Design the carrier for a robot's electronics: about 1.5 kg, fitted on the bench and then slid in as one; 300 a year, dry.

Datum: its centre, at the underside; x to the side, y rearward, mm.
- It rests on two rails of a welded frame, 20 wide, at x ±190, with M4 screws at y ±139.
- Power board 110 x 170 at (115, −54): M3 on 100 x 160, plus a pair at half length. Control board 70 x 90 at (−125, −79): M3 on 60 x 80. Both stand 8 up.
- Computer at (−50, 81): M4 on 164 x 80.
- Once it is in, no tool reaches its underside.
- Cables are tied down at (−100, −142), (−52, −129), (2, −129) and (130, 131). One passes through at (−160, 6), in a grommet for a 25 hole.
- A battery lead runs along a rail's inner side and takes 14.
- Below, 15 is free.

Every screw must work from above, so all threads are pressed into the sheet: ten M3 standoffs in 4.2 holes and four M4 clinch nuts in 5.4 holes. I choose 5052 aluminium, 1.9 thick, which is light, soft enough for clinching and needs no coating.

A flat sheet spanning the 360 between the rails would sag about 1.2 under 15 N in its middle. Two lips folded down along front and rear, 10 deep, raise its second moment of area from 178 to about 1760 mm⁴, ten times as much, and stay within the 15 below.

The lips are only 310 long. They end 25 short of each rail's inner face, where the battery lead passes, while the flat part runs on to 400 and rests on the rails.

The four holes over the rails are 6.5, with washers of 12 under the screws' heads. A welded frame can be 1 out over the 380 between the screws. The usual 4.5 holes for M4 would take up only 0.5 of that, while these take up 2.5.

Each tie point is a pair of 9 x 3 slots with a bridge between them, cut with the outline, so no clips are needed.

CAD program (CadQuery, mm):

```python
"""Electronics tray.

The solid's origin is the brief's datum. The places listed below count y from a point 94 in front of it, and tray_y takes that off.
"""

import cadquery as cq

sheet_t = 1.9
float_hole = 6.5  # M4 into the welded frame, under a washer of 12
clinch_hole = {3: 4.2, 4: 5.4}  # for self-clinching standoffs M3 and nuts M4
upright_x = 190
tray_size = (400, 312)
tray_y = 94
tray_lip = 10
tray_lip_l = 310  # the lips end short of the battery lead, which runs along the rail
tray_screw_ys = (-45, 233)
tray_grommet, tray_grommet_hole = (-160, 100), 25
tray_ties = {"can": (-100, -48), "sensors": (-52, -35), "mast": (2, -35), "rear": (130, 225)}
computer_at = (-50, 175)
computer_holes = (164, 80)
power_board, power_at = (110, 170), (115, 40)
control_board, control_at = (70, 90), (-125, 15)
board_margin = 5
SIDES = (1, -1)


def grid(x_pitch, y_pitch):
    return [(a * x_pitch / 2, b * y_pitch / 2) for a in SIDES for b in SIDES]


def board_holes(size):
    """A hole at each corner, and a third pair on a long board."""
    across, along = (side - 2 * board_margin for side in size)
    return grid(across, along) + [(s * across / 2, 0) for s in SIDES if along > 150]


def bent_block(width, top, radius):
    """Block as long as the lips, from their lower edge to top, rounded along its upper edges."""
    return (
        cq.Workplane("XY", origin=(0, 0, -tray_lip))
        .box(tray_lip_l, width, tray_lip + top, centered=(True, True, False))
        .edges("|X and >Z")
        .fillet(radius)
    )


standoff_places = [(at[0] + x, at[1] + y) for size, at in ((power_board, power_at), (control_board, control_at)) for x, y in board_holes(size)]
computer_screws = [(computer_at[0] + x, computer_at[1] + y) for x, y in grid(*computer_holes)]
# Two slots with a bridge between them, for a cable tie
tie_slots = [(x + s * 5, y) for x, y in tray_ties.values() for s in SIDES]

# the lips hang between the rails
lips = bent_block(tray_size[1], sheet_t, 2 * sheet_t).cut(bent_block(tray_size[1] - 2 * sheet_t, 0, sheet_t))
plate = (
    cq.Workplane("XY")
    .box(tray_size[0], tray_size[1] - 12, sheet_t, centered=(True, True, False))
    .edges("|Z")
    .fillet(4)
)

tray = (
    lips.union(plate)
    .copyWorkplane(cq.Workplane("XY", origin=(0, -tray_y, sheet_t)))
    .pushPoints([(s * upright_x, y) for s in SIDES for y in tray_screw_ys])
    .hole(float_hole)
    .pushPoints(standoff_places)
    .hole(clinch_hole[3])
    .pushPoints(computer_screws)
    .hole(clinch_hole[4])
    .pushPoints([tray_grommet])
    .hole(tray_grommet_hole)
    .pushPoints(tie_slots)
    .slot2D(9, 3, 90)
    .cutBlind(-sheet_t)
)

result = tray
```
